Datum: the mast's axis, x toward the lift rails.

- The part covers the top of a palletiser's mast and carries the bracket of the upper lift stop.
- Below: the mast's end plate, 172 mm square, with M10 threads at x -55 and 45, y ±73 mm.
- Above: a steel bracket, 116 mm wide, standing on it from x -90 to 70 mm. It holds a buffer at x 132.
- A 20 mm rod on the carriage passes upward at (126, 10) mm to meet that buffer.
- A pleated cover hangs from the underside in front of the mast, out to x 167 and y ±59 mm.
- Load: if the lift overruns, up to 6 kN upward at the buffer.
- Dusty hall. 60 a year.

The 6 kN pull at x 132 tries to tip the cap about the mast's rear edge. Worked over the four bolts, each front one takes about 4.7 kN, which is little for an M10 of class 10.9. So four screws and a plain plate are enough: S235, 10 mm thick, laser-cut, with the bracket welded on.

The bracket covers y ±58 mm. The screw heads, 16 mm across at y ±73, sit outside it with 7 mm to spare and can be reached with a straight key. The bracket and cap come off as one piece.

The plate runs forward to x 170 mm, so that the pleated cover can hang from it along its whole edge. The rod passes through a 26 mm hole, which leaves 3 mm all round for tolerances of the mast and carriage.

The part in build123d (millimetres):

```python
"""Mast cap."""

from build123d import *

CLEAR = {3: 3.4, 4: 4.5, 5: 5.5, 6: 6.6, 8: 9, 10: 11, 12: 13.5, 16: 17.5, 20: 22}  # ISO 273
MAST = 180
FACE = MAST / 2
CAP_T = 10
CAP_FRONT = 170
CAP_SCREWS = [(x, y) for x in (-55, 45) for y in (-73, 73)]
STRIKER_AT = (126, 10)
STRIKER_WAY = 26


def outline(points, radius=0, plane=Plane.XY):
    area = sum(a[0] * b[1] - b[0] * a[1] for a, b in zip(points, [*points[1:], points[0]]))
    with BuildSketch(plane) as sketch:
        Polygon(*(points if area > 0 else points[::-1]), align=None)
        if radius:
            fillet(sketch.vertices(), radius)
    return sketch.sketch


def span(x0, x1, y0, y1, radius=0, plane=Plane.XY):
    return outline([(x0, y0), (x1, y0), (x1, y1), (x0, y1)], radius, plane)


def drilled(places, diameter, depth=None):
    with Locations(*places):
        Hole(diameter / 2, depth)


with BuildPart() as cap:
    extrude(span(-FACE, CAP_FRONT, -FACE, FACE, 12), CAP_T)
    drilled(CAP_SCREWS, CLEAR[10])
    drilled([STRIKER_AT], STRIKER_WAY)

result = cap.part
```
